Wanted: the moving half of a hinge that carries a small glass door inside an incubator. The door opens 110° about an upright axis, from which all sizes are taken.

- The fixed half has five knuckles on a 4 mm pin. They stand in the first, third, fifth, seventh and ninth of nine equal parts of a 102 mm length, and each stops 0.15 mm short of its part at both ends.
- The glass is 5 mm thick. When shut, its edge is 4 mm from the axis and its front face 1.1 mm in front of it. A silicone pad, 1 mm thick when squeezed, lies on that face.
- The glass has two 6 mm holes, 30 mm from the axis and 37 mm above and below the middle.

Pane and knob weigh 0.9 kg, with their centre 270 mm from the axis. The hinge works in warm, humid air, is wiped with ethanol, and gets hot when the chamber is sterilised at 130 °C. Annual quantity 3,200.

Glass can't hold a hinge by its edge, so the leaf lies flat on the pad and spreads the load. It is 1.5 mm 304, laser cut, curled and tumbled. Knuckles curled from the leaf's own sheet need no weld.

- **Leaf:** 102 mm high, reaching 40 mm from the axis, so 36 mm of it lies over the glass. Its back is 2.1 mm in front of the axis, exactly on the pad.
- **Knuckles:** four, each 11 mm long, with 0.3 mm gaps to their neighbours. The bore is 4.2 mm for the 4 mm pin. Their outside radius of 3.6 mm leaves 0.4 mm to the edge of the glass.
- **Holes:** two of 4 mm take press-in studs, which pass through the larger holes in the glass.
- **Strength:** the pane's 8.8 N at 270 mm is 2,400 N mm. The outer knuckles, 68 mm apart, take 35 N each. At 2.85 mm lever this bends an 11 x 1.5 mm curl with about 24 MPa.

The free corners have 4 mm radius.

CAD program (CadQuery, mm):

```python
"""Glass leaf."""

import math

import cadquery as cq

T = 1.5
GLASS_STUDS = [(-30, -37), (-30, 37)]
KNUCKLE_R = 2.1
LEAF_L = 102

reach = 40
first = 1
studs = GLASS_STUDS
d = 4

outer, pitch = KNUCKLE_R + T, LEAF_L / 9
diagonal = -math.sqrt(0.5)

p = (
    cq.Workplane("XY", origin=(outer + 0.5, KNUCKLE_R, -LEAF_L / 2))
    .box(reach - outer - 0.5, T, LEAF_L, centered=False)
    .edges("|Y and >X")
    .fillet(4)
)

knuckle = (
    cq.Workplane("XY")
    .moveTo(outer + 1, KNUCKLE_R)
    .lineTo(0, KNUCKLE_R)
    .threePointArc((KNUCKLE_R * diagonal, KNUCKLE_R * diagonal), (KNUCKLE_R, 0))
    .lineTo(outer, 0)
    .threePointArc((outer * diagonal, outer * diagonal), (0, outer))
    .lineTo(outer + 1, outer)
    .close()
    .extrude(pitch / 2 - 0.15, both=True)
)
for k in range(first, 9, 2):
    p = p.union(knuckle.translate((0, 0, (k - 4) * pitch)))

holes = (
    cq.Workplane("XZ")
    .pushPoints([(abs(x), z) for x, z in studs])
    .circle(d / 2)
    .extrude(6, both=True)
)

result = p.cut(holes)
```
